One of these plates stands at either end of a battery module's 32 pouch cells, the same piece at both ends (140,000 a year), and holds them pressed with up to 2.6 kN over 255 × 112 mm as they swell. From the middle of its face toward the cells, two steel straps of 10 × 0.8 mm pass round the outside 55 mm above and below and run along the pack 138.25 mm in front and 136.25 mm behind, where they lap double; the housing's back wall, which stops the pack, lies at 138.55 mm, and over the middle 96 mm of height live terminals allow no metal further forward than 127 mm. M6 bolts enter 12 mm from the floor, 61.25 mm below, at 6 mm outward, 104.25 mm forward and 95.75 mm back, hoist eyes lift the pack at the same places on top, and the adjoining moulding has a low gate stub in its middle.

At 140,000 a year a ribbed plate with pockets on both faces is a die casting, here in A380. It is 16 mm thick: a 3.5 mm skin toward the cells, with ribs 2.4 mm thick at their edges behind it. I estimate that it yields near 8 kN, three times the load; that is to be tested.

The straps lie in grooves 0.8 mm deep and 10.6 mm wide, with 3.5 mm of metal under them, and turn round 13 mm corners, where the pockets leave 2.7 mm. Each of the four runs pulls 2,600 / 4 = 650 N.

The front is notched back to 126.7 mm over 96 mm. At the rear a nose reaches 138.25 mm, so it meets the wall before the lapped straps, which end at 137.85 mm.

Top and bottom are alike, so that one casting fits both ends when turned over. Its M6 threads are 14 mm deep. Their drillings are 22 mm deep and open into the pockets on both sides of a rib, by windows about 5 mm high, so that chips fall out. At 18 mm they would pass the pockets' edge by only 0.7 mm, and leave slits about 1 mm high that hold chips back. A hollow 12 mm across and 1 mm deep clears the gate stub.

CAD program (CadQuery, mm):

```python
"""End plate. Tapped M6 in both long edges: below for the floor's bolts, above for the hoist's eyes. The chips leave through the pockets."""

from math import radians, tan
import cadquery as cq

DEPTH = 350
WALL_T = 1.2
DRILL_POINT = 0.3  # diameters
SIDES = (-1, 1)
HANDLE_Y = 31
CELLS = 32
CELL_T = 12.2
WEB_T = 1.2
PAD_FITTED = 8.6
BAY = 4 * CELL_T + WEB_T + PAD_FITTED
CASSETTE_L = 272
CASSETTE_H = 122
STACK_X = (CELLS // 4 * BAY + WEB_T) / 2
LINER_T = 0.25
PACK_L, PACK_H, PACK_FRONT_Y = CASSETTE_L + 2 * LINER_T, CASSETTE_H + 2 * LINER_T, -101  # over the liner
PACK_Y = PACK_FRONT_Y + PACK_L / 2
CARRIER_T = 2
END_T, END_H, END_R, END_WALL, END_RIB, CAST_DRAFT = 16, PACK_H, 13, 3.5, 2.4, 1.5  # pockets have twice the draft
END_NOTCH, END_NOTCH_H = 10, 96  # the plate is cut back so far, and over such a height, that it keeps 14 from terminal and tab
GATE_RELIEF_D, GATE_RELIEF = 12, 1  # in the plate's face, for the stub of the end cassette's gate
END_NOSE = DEPTH / 2 - WALL_T - PACK_Y - 0.3  # it stops the pack at the back wall, over its bolt holes
PACK_BOLT_X = STACK_X + 6
PACK_BOLT_Y = 100
PACK_TAP = 14
PACK_HOLE = 22  # so deep that it opens into the pockets by about 5, for the chips
STRAP_W = 10
STRAP_T = 0.8
STRAP_Z = 55
STRAP_PLAY = 0.3
STRAP_Y = (-PACK_L / 2 - CARRIER_T, PACK_L / 2)  # its inner faces: on the carrier, and on the liner


def tapped(d, drill_d, side):
    """What drill and tap take out of the long edge on one side, from z = 0 inward."""
    profile = [
        (0, 0),
        (d / 2, 0),
        (d / 2, -side * PACK_TAP),
        (drill_d / 2, -side * PACK_TAP),
        (drill_d / 2, -side * PACK_HOLE),
        (0, -side * (PACK_HOLE + DRILL_POINT * drill_d)),
    ]
    return cq.Workplane("XZ").polyline(profile).close().revolve(360, (0, 0, 0), (0, 1, 0))


END_PORTS = [(PACK_BOLT_X - STACK_X, HANDLE_Y - PACK_Y + i * PACK_BOLT_Y, j * END_H / 2) for i in SIDES for j in SIDES]
END_LAND = (STRAP_Z - STRAP_W / 2 - 2, END_H / 2 - 2)  # middles of the walls beside a strap's land


def end_pockets(face_x, depth, edges_y, ribs_z, port_rib=END_RIB):
    """Cores between the ribs of one face; the bosses of the four threads stay."""
    ribs_y = [(edges_y[0], END_RIB)]
    for i in range(-2, 3):
        ribs_y.append((HANDLE_Y - PACK_Y + i * PACK_BOLT_Y / 2, port_rib if abs(i) == 2 else END_RIB))
    ribs_y.append((edges_y[1], END_RIB))
    ribs_z = sorted(ribs_z)

    cores = []
    for (y0, t0), (y1, t1) in zip(ribs_y, ribs_y[1:]):
        low, high = y0 + t0 / 2, y1 - t1 / 2
        for z0, z1 in zip(ribs_z, ribs_z[1:]):
            cores.append(
                cq.Workplane("YZ", origin=(face_x, (low + high) / 2, (z0 + z1) / 2))
                .sketch()
                .rect(high - low, z1 - z0 - END_RIB)
                .vertices()
                .fillet(1.8)
                .finalize()
                .extrude(depth, taper=2 * CAST_DRAFT)
                .faces("<X" if depth < 0 else ">X")
                .edges()
                .fillet(0.8)
            )
    return cores


def strap_bed(thickness):
    """An end plate, where a strap goes round it."""
    return (
        cq.Workplane("XY", origin=(0, STRAP_Y[0], 0))
        .box(thickness, STRAP_Y[1] - STRAP_Y[0], END_H, centered=(False, False, True))
        .edges("|Z and >X")
        .fillet(END_R)
    )


def end_plate_casting():
    """Ribbed die casting, used either way up; the face toward the cells lies on x = 0, and slides keep the two long edges square.
    The straps lie in grooves on two unbroken lands, which are cored from the cells' side."""
    front, rim = END_NOTCH - PACK_L / 2, END_WALL - END_RIB / 2
    plate = strap_bed(END_T)
    for s in SIDES:
        groove = (
            cq.Workplane("XY", origin=(0, 0, s * STRAP_Z))
            .box(2 * END_T, DEPTH, STRAP_W + 2 * STRAP_PLAY)
            .cut(strap_bed(END_T - STRAP_T))
        )
        plate = plate.cut(groove)

    # notch and nose
    notch = (
        cq.Workplane("YZ", origin=(END_T, front - END_R, 0))
        .rect(2 * END_R, END_NOTCH_H + 2 * END_T * tan(radians(CAST_DRAFT)))
        .extrude(-END_T, taper=CAST_DRAFT)
    )
    nose = (
        cq.Workplane("YZ", origin=(0, END_NOSE - END_R, 0))
        .rect(2 * END_R, END_NOTCH_H)
        .extrude(END_T, taper=CAST_DRAFT)
    )
    plate = plate.cut(notch).union(nose)

    cores = end_pockets(
        END_T,
        END_WALL - END_T,
        (front + rim, END_NOSE - rim),
        [i * (END_NOTCH_H / 2 - rim) / 2 for i in range(-2, 3)],
    )
    for s in SIDES:
        cores += end_pockets(
            0,
            END_T - STRAP_T - END_WALL,
            (STRAP_Y[0] + END_R / 2, STRAP_Y[1] - END_R / 2),
            [s * z for z in END_LAND],
            port_rib=12,
        )
    for core in cores:
        plate = plate.cut(core)

    relief = cq.Solid.makeCone(
        GATE_RELIEF_D / 2,
        GATE_RELIEF_D / 2 - GATE_RELIEF * tan(radians(30)),
        GATE_RELIEF,
        cq.Vector(0, 0, 0),
        cq.Vector(1, 0, 0),
    )
    return plate.cut(cq.Workplane(obj=relief))


plate = end_plate_casting()
for at in END_PORTS:
    plate = plate.cut(tapped(6, 5, 1 if at[2] > 0 else -1).translate(at))

result = plate
```
